- Job: spread the force with which a powered knee pushes on the patient's shin in standing up. The worst case is 900 N forward, through an 8 mm foam pad.
- It is carried in front by a bracket with a flat face 55 mm wide and about 19 mm high, which has two M4 threads side by side, 16 mm apart. Datum: midway between them, 20 mm from the face's free end, which points to the other leg.
- Two calf straps, each 50 mm wide, start from one side edge and close across the front. Their middles lie 37 mm above and 39 mm below the datum. Each is anchored by two sleeve nuts with 5.4 mm barrels, 24 mm apart in height.
- The same piece must serve left and right legs, whose straps start from opposite edges.
- The calf behind must stay free for the straps.
- Sweat and disinfectant; 200 a year.

A shallow shell in front is enough, since the straps go round the calf. I cut it by laser from 3 mm 6061-T6 and roll it, so it needs no forming tool. It is anodised after rolling, against sweat and disinfectant.

The blank is 124 × 138 mm with 14 mm corners. Two bends of 45 degrees, at a 44 mm radius, leave a flat strip 23.5 mm wide in the middle. That strip seats on the bracket and just holds the two screw heads. The finished shell is about 110 mm wide.

Strap holes of 5.5 mm lie 7 mm from the edge, in pairs at both strap heights. I repeat them on both edges, which makes eight, so one piece fits either leg.

The height of 138 mm backs both straps over their full width. I estimate about 110 MPa beside the bracket at 900 N. That is well below the alloy's yield, and is to be tested.

CAD program (FreeCAD, mm):

```python
"""Shin shell. The brief's datum is at (0, -70, 0), on the shell's front face; x runs across the shin, -y forward and z up."""

import math
import FreeCAD as App
import Part
from FreeCAD import Vector

CUFF_FRONT = -70
CUFF_HALF = 61
CUFF_SCREWS = (-8, 8)
STRAP_EYES = (-12, 12)
SHELL_T = 3
SHELL_TRIM = 10
SHELL_EYE = 7
SHIN_PATH = [(CUFF_HALF, -37.5, 22), (30, CUFF_FRONT + 1.5, 44), (-30, CUFF_FRONT + 1.5, 44), (-CUFF_HALF, -37.5, 22)]  # a shallow shell; only the straps go round the calf
SHIN_ROWS = (37, -39)
CLEAR = {3: 3.4, 4: 4.5, 5: 5.5, 6: 6.6, 8: 9}

# The path is symmetric about x = 0, so its +x half sets the whole plan
(end_x, end_y, _), (bend_x, bend_y, radius) = SHIN_PATH[:2]
turn = math.atan2(end_y - bend_y, end_x - bend_x)
heading = Vector(math.cos(turn), math.sin(turn), 0)
outward = Vector(math.sin(turn), -math.cos(turn), 0)
end = Vector(end_x, end_y, 0) - heading * SHELL_TRIM
centre = Vector(bend_x - radius * math.tan(turn / 2), bend_y + radius, 0)


def opposite(v):
    return Vector(-v.x, v.y, v.z)


def skin(shift):
    """Ends and edges of one face of the sheet in plan, shift outside the path."""
    start = end + outward * shift
    a, b, c = (centre + Vector(math.sin(t), -math.cos(t), 0) * (radius + shift) for t in (turn, turn / 2, 0))
    edges = [
        Part.LineSegment(start, a).toShape(),
        Part.Arc(a, b, c).toShape(),
        Part.LineSegment(c, opposite(c)).toShape(),
        Part.Arc(opposite(c), opposite(b), opposite(a)).toShape(),
        Part.LineSegment(opposite(a), opposite(start)).toShape(),
    ]
    return start, opposite(start), edges


def shin_shell_sheet():
    right_out, left_out, outer = skin(SHELL_T / 2)
    right_in, left_in, inner = skin(-SHELL_T / 2)
    left_cap = Part.LineSegment(left_out, left_in).toShape()
    right_cap = Part.LineSegment(right_in, right_out).toShape()
    plan = Part.Face(Part.Wire(outer + [left_cap] + inner[::-1] + [right_cap]))
    sheet = plan.translated(Vector(0, 0, -76)).extrude(Vector(0, 0, 62 + 76))

    # Only the four corners of the sheet have edges as long as its thickness
    corners = [e for e in sheet.Edges if abs(e.Length - SHELL_T) < 1e-4]
    sheet = sheet.makeFillet(14, corners)

    holes = [Part.makeCylinder(CLEAR[4] / 2, 2 * SHELL_T, Vector(x, bend_y - SHELL_T, 0), Vector(0, 1, 0)) for x in CUFF_SCREWS]
    for row in SHIN_ROWS:
        for z in STRAP_EYES:
            base = end - heading * SHELL_EYE - outward * SHELL_T + Vector(0, 0, row + z)
            holes.append(Part.makeCylinder(CLEAR[5] / 2, 2 * SHELL_T, base, outward))
            holes.append(Part.makeCylinder(CLEAR[5] / 2, 2 * SHELL_T, opposite(base), opposite(outward)))
    return sheet.cut(holes)


result = shin_shell_sheet()
Part.show(result)
```
